Ten brittle magnets are bonded round a motor's rotor, and this part must keep them, or any splinter, out of the air gap. Magnets and the two rings at their ends form a cylinder 34.5 mm across and 40 mm long from the first ring's outer face. The stator's bore is 35.7 mm, and at least 0.3 mm must stay free all round for running. Every tenth of a millimetre between magnet and stator costs torque, and the field there must pass undisturbed. Each magnet weighs 6.4 g with its centre of mass at 15.7 mm radius; top speed is 6,000 rpm, at about 110 °C. The yearly need is 100,000.

Between magnets and running clearance there is only 0.3 mm of radius for sleeve and adhesive. The sleeve takes 0.15 mm of it: 34.7 mm inside and 35 mm outside. That leaves 0.1 mm for the bond and 0.35 mm of running gap.

So thin a wall is enough. A magnet pulls with 0.0064 × 0.0157 × 628² = 40 N. Spread over its tenth of the circumference, that is about 0.1 MPa, and the hoop stress is 0.1 × 17.4 / 0.15 = 12 MPa, even if the bond under the magnets holds nothing. Annealed stainless 304 yields at over 200 MPa and is practically non-magnetic, so it doesn't short the poles.

It is cut from thin drawn tube, on a mandrel so that the wall doesn't collapse under the saw. The tube must be annealed after its last draw, because cold drawing makes 304 somewhat magnetic. At 40 mm it covers both end rings, which closes the magnets in on every side.

CAD program (build123d, mm):

```python
"""Magnet sleeve."""

from build123d import *

CORE_AT, STACK = 19.5, 36  # a stack is built to its height within half a sheet
SLEEVE_D = 35
SLEEVE_T = 0.15
BALANCE_T = 2  # thick enough to drill for balance
CORE_FROM, CORE_TO = CORE_AT - BALANCE_T, CORE_AT + STACK + BALANCE_T
bore = SLEEVE_D - 2 * SLEEVE_T
outside = SLEEVE_D
height = CORE_TO - CORE_FROM

with BuildPart() as ring:
    with BuildSketch():
        Circle(outside / 2)
        if bore:
            Circle(bore / 2, mode=Mode.SUBTRACT)
    extrude(amount=height)

result = ring.part
```
